- One of two identical arms that together form a fork and carry a facial roller between them.
- Datum: centre of the ferrule's end face, z outward along the tool, x towards this arm.
- Root: a 2.5 mm hole in the brass ferrule, parallel to z at x = 3 mm and 3 mm deep, to be brazed.
- Bearing: a 2.6 mm blind bore in a brass bush, whose 4.4 mm flange stands 1.8 mm proud of the roller's end, along x at z = 25 mm, with its mouth at x = 22.05 mm and its floor at x = 18.25 mm. The roller turns on the arm and needs about 0.5 mm of total end play.
- The barrel is 19.5 mm across at x = 0 and 10 mm at its end, x = 20.25 mm. Keep 2 mm clear of its curved side.
- Stay within x = 30 mm.
- Load at the bore: 8 N outward along x with 2 N towards the ferrule, or 10 N outward along x alone, without lasting bend.
- The roller goes in after the arms are fixed.
- Gold-coloured, rinsed daily, no rust; 400,000 a year.

One bent wire can be root, arm and axle. I use quarter-hard stainless 304, bent in one plane so that it serves both sides, and gold plated after brazing.

At the root the first load makes 8 × 25 + 2 × 17 = 234 N·mm, and the second 10 × 25 = 250 N·mm. In 2.4 mm wire the larger is 184 MPa, under the 205 MPa of wire fully softened by brazing. A 2.0 mm wire would reach about 318 MPa.

From the root the wire turns 57° on a 6.5 mm radius, runs straight past the barrel with about 3.3 mm to spare, and turns back on a 4.2 mm elbow. Its outside reaches x = 27.25 mm. The stub ends at x = 18.5 mm: 3.55 mm inside the bore and 0.25 mm short of the floor. A 0.4 mm chamfer helps both ends into their holes.

This is the closed shape. The wire former leaves the root bend 5.5° open, and a press closes it once the roller is in.

The model, in FreeCAD:

```python
"""Large arm."""

from math import cos, radians, sin
import FreeCAD as App
import Part
from FreeCAD import Vector

LARGE_ROLLER = (40.5, 19.5, 10)  # length, diameter at the middle, diameter at the ends
FLANGE_T = 1.8
BORE_DEPTH = 3.8
FLOOR_T = 3  # holds the wire roots over its whole thickness, and seats the handle
WIRE_D, ROOT_PITCH = 2.4, 6
LARGE_FORK_W = 54.5
SLANT, ROOT_R, ELBOW_R = 57, 6.5, 4.2  # angle to the handle, centre-line radii
END_PLAY = 0.5  # between the tips and the bushes' floors, once the arms have sprung back
TIP_CHAMFER = 0.4
SIN, COS = sin(radians(SLANT)), cos(radians(SLANT))


def slant_length(width):
    """The straight between an arm's two bends."""
    return ((width - WIRE_D - ROOT_PITCH) / 2 - (ROOT_R + ELBOW_R) * (1 - COS)) / SIN


def stub_length(width, roller):
    """From the elbow to just short of the bush's floor"""
    floor = roller[0] / 2 + FLANGE_T - BORE_DEPTH
    return (width - WIRE_D) / 2 - ELBOW_R - floor - END_PLAY / 2


def arc_point(centre, radius, angle):
    """The point of an arc in the XZ plane, at an angle from +X towards +Z."""
    return centre + Vector(radius * cos(radians(angle)), 0, radius * sin(radians(angle)))


width = LARGE_FORK_W
roller = LARGE_ROLLER
slant = slant_length(width)

root = Vector(ROOT_PITCH / 2, 0, -FLOOR_T)
root_start = Vector(ROOT_PITCH / 2, 0, 0)
root_centre = root_start + Vector(ROOT_R, 0, 0)
root_mid = arc_point(root_centre, ROOT_R, 180 - SLANT / 2)
root_end = arc_point(root_centre, ROOT_R, 180 - SLANT)

elbow_start = root_end + Vector(slant * SIN, 0, slant * COS)
elbow_centre = elbow_start + Vector(-ELBOW_R * COS, 0, ELBOW_R * SIN)
elbow_mid = arc_point(elbow_centre, ELBOW_R, (90 - SLANT) / 2)
elbow_end = elbow_centre + Vector(0, 0, ELBOW_R)
tip = elbow_end - Vector(stub_length(width, roller), 0, 0)

path = Part.Wire([
    Part.makeLine(root, root_start),
    Part.Arc(root_start, root_mid, root_end).toShape(),
    Part.makeLine(root_end, elbow_start),
    Part.Arc(elbow_start, elbow_mid, elbow_end).toShape(),
    Part.makeLine(elbow_end, tip),
])

profile = Part.Wire([Part.makeCircle(WIRE_D / 2, root, Vector(0, 0, 1))])
wire = path.makePipeShell([profile], True, False)
tip_edges = [
    edge
    for face in wire.Faces
    if isinstance(face.Surface, Part.Plane)
    for edge in face.Edges
]
wire = wire.makeChamfer(TIP_CHAMFER, tip_edges)

result = wire
Part.show(result)
```
